A robot's body has a floor plate and a deck, inner faces 39 mm apart. This part closes the gap at their edges and ties them together. The same part must suit five places: 3,000 a year.

Measure from the middle of its outer face. Both plates have M2.5 clearance holes 15 mm to either side and 8 mm in, and their edges lie 2 mm in. Servos at the sides leave 60 mm of width. At some places a nut, 6.3 mm across and 1.5 mm thick, hangs under the deck 27.3 mm to the left or the right and 12.6 mm in. At four places two flat leads, one on the other, are tied to the floor plate 29.7 mm to one side and 5.4 mm in, and run inward from there at 45 degrees, toward the middle. The lower is 4.5 mm wide and 1.5 mm thick, the upper 5 mm wide.

Air has to pass, but not a 7 mm pencil. A hand gripping the body presses on the middle with 30 N. The inside cannot be reached once the deck is on.

I fold a shallow channel from 1.5 mm 5052-H32: a 49 mm wide face with a tab at top and bottom, 39 mm over both. Laser and press brake need no tooling of its own. Each tab carries two clinch nuts in 4.2 mm holes, so all screws go in from outside.

The bends have a 3 mm outer radius. With the plates' edges 2 mm back, most of that curve stands outside and the seam closes to about 0.2 mm. The tabs reach 13 mm in, and 6 mm chamfers on their corners pass the deck's nut by almost 3 mm; square corners would hit it. The chamfers pass the lower lead on the floor plate by only 0.3 mm, so their edges must be deburred; the upper lead lies above the tab. Square corners would reach past the leads' middle. The part is symmetrical, so it fits left and right.

Three slots, 3 mm wide, let air in and keep a pencil out. The middle one is 31 mm long and leaves 18 mm of sheet beside it. There 30 N over the 33 mm flat gives about 37 MPa.

CAD program (FreeCAD, mm):

```python
"""Panel. A slotted channel between the body plates; its outer face is y = 0."""

import FreeCAD as App
import Part
from FreeCAD import Vector

SHEET = 1.5
BEND_R = SHEET  # every bend has one thickness of inside radius
BEND_OUT = BEND_R + SHEET
CLINCH_HOLE = 4.2
SLOT_W = 3
SERVO_H = 39
PANEL_L = 49
PANEL_TAB = 13
PANEL_CUT = 6
PANEL_HOLES, PANEL_HOLE_IN = 30, 8
PANEL_SLOTS, PANEL_SLOT_PITCH = (18, 31, 18), 9


def block(inset, radius):
    """The channel's envelope, moved in by `inset`, with its two long edges near y = 0 rounded."""
    box = Part.makeBox(PANEL_L, PANEL_TAB - inset, SERVO_H - 2 * inset,
                       Vector(-PANEL_L / 2, inset, inset - SERVO_H / 2))
    edges = [e for e in box.Edges
             if abs(e.Length - PANEL_L) < 0.01 and abs(e.CenterOfMass.y - inset) < 0.01]
    return box.makeFillet(radius, edges)


def slot(length, z):
    """A cutter for a slot along x, `length` overall, through the sheet at y = 0."""
    r = SLOT_W / 2
    x = length / 2 - r
    wire = Part.Wire([
        Part.LineSegment(Vector(-x, 0, z - r), Vector(x, 0, z - r)).toShape(),
        Part.Arc(Vector(x, 0, z - r), Vector(x + r, 0, z), Vector(x, 0, z + r)).toShape(),
        Part.LineSegment(Vector(x, 0, z + r), Vector(-x, 0, z + r)).toShape(),
        Part.Arc(Vector(-x, 0, z + r), Vector(-x - r, 0, z), Vector(-x, 0, z - r)).toShape(),
    ])
    return Part.Face(wire).extrude(Vector(0, SHEET, 0))


panel = block(0, BEND_OUT).cut(block(SHEET, BEND_R))

tips = [e for e in panel.Edges
        if abs(e.CenterOfMass.y - PANEL_TAB) < 0.01 and abs(abs(e.CenterOfMass.x) - PANEL_L / 2) < 0.01]
panel = panel.makeChamfer(PANEL_CUT, tips)  # clears the nut under the deck and the leads on the floor plate

for row, length in enumerate(PANEL_SLOTS):
    panel = panel.cut(slot(length, (row - 1) * PANEL_SLOT_PITCH))

for x in (-PANEL_HOLES / 2, PANEL_HOLES / 2):
    panel = panel.cut(Part.makeCylinder(CLINCH_HOLE / 2, SERVO_H + 2,
                                        Vector(x, PANEL_HOLE_IN, -SERVO_H / 2 - 1)))

result = panel.removeSplitter()
Part.show(result)
```
